A square bar swings round on top of a walking robot and carries a mass at one end. The hub ties that bar to the spindle.

Datum: the top face of the spindle's flange, with x along the bar toward the mass.
- Flange 36.96 mm across, 3 mm thick, with four M3 threads on a 14 mm radius at 45 degrees to x.
- Below it a fixed housing, 34.96 mm across, reaches up to -4 mm, and a fixed plate lies at -7 mm.
- Bar 12 x 12 mm, underside at +3 mm. A 3 mm pin stands 4 mm out of it at x = -23.
- A saddle over the bar is pulled down by four M4 screws at x = ±20, y = ±10.5.
- A magnet, 4 mm across and 2 mm thick, must pass close over a switch in the plate, 25 mm from the axis, on +y.

The bar's root moment is up to 14 N m. One a year.

The hub has to centre on the flange, so a 37 mm recess fits over it with 0.04 mm of play. The recess is 5.5 mm deep, and its skirt hangs round the fixed housing without touching. That brings the magnet's pocket to within 1.5 mm of the plate.

The bar lies in a groove 12.2 mm wide and 3 mm deep, with a 3 mm floor over the flange. A hole in the groove, outside the recess, takes the bar's pin, so the bar cannot be fitted the wrong way round.

The saddle's M4 threads lie outside the recess, where the hub is 11.5 mm thick, so they get a long grip. The M3 heads are sunk 3.2 mm, below the saddle.

Turned 6061 keeps the rotor light. The 58 mm diameter leaves room for those threads and the magnet. Groove and holes are milled afterwards.

CAD program (CadQuery, mm):

```python
"""Rotor hub. z = 0 is the underside of its skirt, 5.5 mm below the top face of the spindle's flange."""

import math
import cadquery as cq

LEAD_IN = 0.5
CLEAR = {2.5: 2.9, 3: 3.4, 4: 4.5, 5: 5.5}
HEAD_WELL = 6  # counterbore for ISO 4762 M3
DOWEL = (3, 10)  # ISO 2338 m6
DOWEL_SLIP = DOWEL[0] + 0.03  # reamed
FLANGE_D = 37
HUB_D = 58
HUB_H = 11.5
HUB_RECESS = 5.5
HUB_EDGE = 2
HUB_GROOVE = 3
HUB_SCREW_R = 14
HUB_SCREW_ANGLES = (45, 135, 225, 315)
HEAD_RECESS = 3.2
INDEX_R = 25
MAGNET = (4, 2)
MAGNET_PLAY = 0.05
ARM_W = 12  # undrilled from the hub to the weight: walking bends its root by 25 MPa each way, and by 50 with the payload
ARM_GROOVE_W = ARM_W + 0.2
ARM_BOLTS = (40, 21)  # four, beside the bar
ARM_PIN_AT = -23  # in the lightly loaded tail; the arm seats only with its mass where the index magnet says


def polar(radius, angle, centre=(0, 0)):
    return centre[0] + radius * math.cos(math.radians(angle)), centre[1] + radius * math.sin(math.radians(angle))


def drilled(d, depth):
    """A drilled hole down from z = 0, with the drill's point below its depth."""
    return (
        cq.Workplane("XZ")
        .polyline([(0, 0), (d / 2, 0), (d / 2, -depth), (0, -depth - 0.3 * d)])
        .close()
        .revolve(360, (0, 0, 0), (0, 1, 0))
    )


hub = (
    cq.Workplane("XY")
    .circle(HUB_D / 2)
    .extrude(HUB_H)
    .faces(">Z")
    .edges()
    .chamfer(HUB_EDGE)
    .faces("<Z")
    .workplane(origin=(0, 0, 0))
    .circle(FLANGE_D / 2)
    .cutBlind(-HUB_RECESS)
    .faces("<Z")
    .edges()
    .chamfer(LEAD_IN)
)
hub = (
    hub.faces(">Z")
    .workplane(origin=(0, 0, HUB_H))
    .rect(HUB_D + 2, ARM_GROOVE_W)
    .cutBlind(-HUB_GROOVE)
)
hub = (
    hub.faces(">Z")
    .workplane(origin=(0, 0, HUB_H))
    .pushPoints([polar(HUB_SCREW_R, angle) for angle in HUB_SCREW_ANGLES])
    .cboreHole(CLEAR[3], HEAD_WELL, HEAD_RECESS)
    .rarray(*ARM_BOLTS, 2, 2)
    .hole(4)
    .pushPoints([(ARM_PIN_AT, 0)])
    .hole(DOWEL_SLIP)
)
magnet_hole = drilled(MAGNET[0] + MAGNET_PLAY, MAGNET[1]).rotate((0, 0, 0), (1, 0, 0), 180)
hub = hub.cut(magnet_hole.translate((0, INDEX_R, 0)))

result = hub
```
